- Closes the top of a test station's guard, so that nobody reaches in from above and light still gets through.
- It rests on a frame of 40 mm aluminium profile, 1,100 × 860 mm outside. Cross rails lie along the front and rear edges, and a third has its middle 615 mm behind the front one's.
- The front and rear rails take M6 slot nuts anywhere along their middle lines, which are 820 mm apart.
- Load: its own weight only; nothing is stored on it.
- Temperature may differ by 20 K from the day it is fitted.
- 12 a year.

Clear acrylic, 3 mm thick, laser-cut to the frame's outline of 1,100 × 860 mm so that no edge overhangs; the corners are rounded to 2 mm like the profile. It weighs about 3.4 kg.

Acrylic grows roughly 47 millionths per kelvin more than the aluminium under it. The outer screws are 573 mm from the pane's middle, so 20 K moves the sheet there by about 0.54 mm. Six holes of 7.5 mm give each M6 screw 0.75 mm all round. Washers cover them, and the sheet can slide instead of cracking at a hole.

Three screws along each of the front and rear rails, 400 mm apart, hold it down. The price of 3 mm is sag: I estimate 5 mm in the wider bay from its own weight. It is visible but harmless, as nothing rests there.

The part in OpenSCAD (millimetres):

```openscad
// Roof pane.

$fn = 96;

GUARD_BAR = 40;
BAR_EDGE_R = 2;
WIDTH = 1100;
DEPTH = 950;
GUARD_Y = 90;
GUARD_SIDE_L = DEPTH - GUARD_Y - 2 * GUARD_BAR;
ROOF_T = 3;
ROOF_SCREWS = [for (x = [-400, 0, 400], y = [-1, 1] * (GUARD_SIDE_L + GUARD_BAR) / 2) [x, y]];
eps = 0.01;

module slab(width, depth, height, radius) {
    linear_extrude(height)
        offset(r = radius)
            square([width - 2 * radius, depth - 2 * radius], center = true);
}

module holes(points, d, depth) {
    for (p = points)
        translate([p[0], p[1], -eps])
            cylinder(d = d, h = depth + 2 * eps);
}

difference() {
    slab(WIDTH, DEPTH - GUARD_Y, ROOF_T, BAR_EDGE_R);
    holes(ROOF_SCREWS, 7.5, ROOF_T);  // oversize, for the sheet to grow
}
```
